On the roof of a driverless truck stands a hollow steel post, 80 × 220 mm, that carries a console and a sensor head, and it needs a foot that can be unscrewed for service. The roof is 6 mm thick, its rear edge lies 44 mm behind the post's middle, and a cable opening of 130 × 50 mm, long side across the truck, is centred under the post; the console overhangs the foot, so screws can be reached only from below. Allow for a person who leans on the head with 300 N, 550 mm above the roof, and for 150 trucks a year.

Since no tool reaches the foot from above, the threads belong in the foot itself. M8 × 16 screws come up through the 6 mm roof and fill a 10 mm plate exactly.

The plate is laser-cut from S235 and welded to the post. It measures 88 × 280 mm, so it ends flush with the roof's rear edge and reaches 30 mm past the post at each side. The four threads stand there, 128 mm from the middle and so 18 mm outside the post's wall, and 26 mm to the front and rear.

Leaning on the head gives 300 N × 550 mm = 165 Nm. Tipping over the plate's long edge, the two far screws have a lever of 70 mm and pull with 1.2 kN each, which is little for M8. The slot matches the roof's 130 × 50 mm opening, so the cables pass straight up.

The model, in CadQuery:

```python
"""Post foot. Screwed on from under the roof, since the console overhangs it."""

import cadquery as cq

ROOF_X = -110
POST_X = (-106, -26)
POST_SCREWS = (26, 128)
POST_MID = sum(POST_X) / 2
POST_WAY = (130, 50)  # cable way under and over the post
POST_FOOT_T = 10

foot = (
    cq.Workplane("XY")
    .rect(2 * (POST_MID - ROOF_X), 2 * POST_SCREWS[1] + 24)
    .extrude(POST_FOOT_T)
    .edges("|Z")
    .fillet(8)
    .faces(">Z")
    .workplane(origin=(0, 0, POST_FOOT_T))
    .slot2D(*POST_WAY, angle=90)
    .cutThruAll()
    .faces(">Z")
    .workplane(origin=(0, 0, POST_FOOT_T))
    .rarray(2 * POST_SCREWS[0], 2 * POST_SCREWS[1], 2, 2)
    .hole(8)
)

result = foot
```
